- Closes the 45° upper corner of a hose-proof steel battery cabinet and carries its connectors.
- Datum: mid-depth on the slope's lower edge; x to the rear, y up the slope.
- Opening: x −116 to 114.5, y 0 to 169.7, between 1.5 mm steel sheets, welded tight. The top sheet rounds over at R25 in front and R10 behind. The side sheet below steps 3 mm inward between x = ±94, with ramps out to ±100.
- Power sockets at (3, 62) and (3, 108): barrel 18, flange 30 square, four M3 at 23 x 23.
- Data sockets M20 at (−46.5, 62) and (−46.5, 108).
- A sliding cover hangs on headed pegs at (−83, 15.5), (−1, 15.5), (−83, 154.2) and (77, 154.2), and locks with an M5 screw at (67, 24).
- Earth screws M5 at (99, 24) and (99, 36); M4 studs inward at (42, 24) and (38, 75).
- Plugging pushes with 100 N. 10,000 a year.

The panel has to weld into sheet of the same kind, so it is 1.5 mm DC01. With over twenty holes that must agree with each other, it is pierced and blanked in a progressive die.

The four sockets stand on one raised field, 115 x 108 mm and 1 mm high. Its formed edge stiffens the sheet where the plugs push, and the seals get a single flat seat. Pegs, earth points and studs stay on the flat sheet around it.

The threads are pressed-in nuts with closed ends, so no screw hole leads water inside. That sets the holes: 4.2 for M3 and 6.4 for M5. The pegs take 5.4, the power barrels 18.5 and the M20 sockets 20.3.

The outline follows the neighbours. The lower edge is notched where the side steps inward. The upper corners are cut to elliptical curves, because a round bend cut at 45 degrees shows an ellipse. Top and bottom edges stop 1.1 mm short of the corner lines.

The model, in OpenSCAD:

```openscad
// Slope panel. The connector panel; its upper corners follow the top's bends.

$fn = 96;
eps = 0.01;

ROOT2 = sqrt(2);
SIDES = [-1, 1];
CLINCH_HOLE = [[3, 4.2], [4, 5.4], [5, 6.4]];  // thread, hole diameter
GLAND_PLAY = 0.3;  // holes of the M20 data sockets
DEPTH = 235;
SHEET = 1.5;
EMBOSS_R = 5;
Y_FRONT = -DEPTH / 2;
Y_BACK = DEPTH / 2 - SHEET;
Y_INSIDE = Y_FRONT + SHEET;
Y_FRAME = Y_BACK - SHEET;
// outside radii of the top sheet's bends, front and rear
R_EDGE = 25;
R_REAR = 10;
WEDGE = 120;
SLOPE_L = WEDGE * ROOT2;
RECESS_W = 200;
RECESS_DEPTH = 3;
RECESS_RAMP = 6;
// the raised field under the sockets
PAD_X = -30.5;
PAD_W = 115;
PAD_L = 108;
PAD_H = 1;
SOCKET_X = 3;
DATA_X = -46.5;
SOCKET_Y = [SLOPE_L / 2 - 23, SLOPE_L / 2 + 23];  // minus, plus
SOCKET_SCREWS = 23;
SOCKET_BARREL = 18;
PEG_EDGE = 15.5;
PEG_X = [-83, 77];
PEGS = concat(
    [for (x = [PEG_X[0], -1]) [x, PEG_EDGE]],
    [for (x = PEG_X) [x, SLOPE_L - PEG_EDGE]]
);
LOCK = [67, 24];
EARTH_POINTS = [[99, 24], [99, 36]];
LINER_STUDS = [[42, 24], [38, 75]];

low = SHEET / ROOT2;
high = SLOPE_L - SHEET / ROOT2;
edge = RECESS_W / 2 + 0.5;
floor = RECESS_W / 2 - RECESS_RAMP + 0.5;
notch = low + RECESS_DEPTH * ROOT2;

module grid(across, along) {
    for (i = SIDES, j = SIDES)
        translate([i * across / 2, j * along / 2]) children();
}

// An emboss with walls at 45 degrees, by the sizes of its flat top.
// A thin foot below z = 0 overlaps the sheet.
module mound(length, width, height) {
    hull()
        grid(length - 2 * EMBOSS_R, width - 2 * EMBOSS_R) {
            cylinder(h = height, r1 = EMBOSS_R + height, r2 = EMBOSS_R);
            translate([0, 0, -eps]) cylinder(h = eps, r = EMBOSS_R + height);
        }
}

module upper_corner(x, way, radius) {
    translate([x + way * radius, high - radius * ROOT2])
        scale([1, ROOT2]) circle(radius);
}

module panel_outline() {
    difference() {
        hull() {
            translate([Y_INSIDE, low]) square([Y_FRAME - Y_INSIDE, notch - low]);
            upper_corner(Y_INSIDE, 1, R_EDGE - 1);
            upper_corner(Y_FRAME, -1, R_REAR - 1);
        }
        polygon([
            [-edge, low - eps], [-edge, low], [-floor, notch],
            [floor, notch], [edge, low], [edge, low - eps]
        ]);
    }
}

module slope_openings() {
    for (y = SOCKET_Y) {
        translate([SOCKET_X, y]) {
            circle(SOCKET_BARREL / 2 + 0.25);
            grid(SOCKET_SCREWS, SOCKET_SCREWS) circle(d = lookup(3, CLINCH_HOLE));
        }
        translate([DATA_X, y]) circle(d = 20 + GLAND_PLAY);
    }
    for (p = PEGS)
        translate(p) circle(d = lookup(4, CLINCH_HOLE));
    for (p = concat([LOCK], EARTH_POINTS))
        translate(p) circle(d = lookup(5, CLINCH_HOLE));
    for (p = LINER_STUDS)
        translate(p) circle(2);
}

module panel() {
    difference() {
        union() {
            translate([0, 0, -SHEET]) linear_extrude(SHEET) panel_outline();
            translate([PAD_X, SLOPE_L / 2, 0]) mound(PAD_W, PAD_L, PAD_H);
        }
        translate([PAD_X, SLOPE_L / 2, -SHEET]) mound(PAD_W, PAD_L, PAD_H);
        linear_extrude(4 * SHEET, center = true) slope_openings();
    }
}

panel();
```
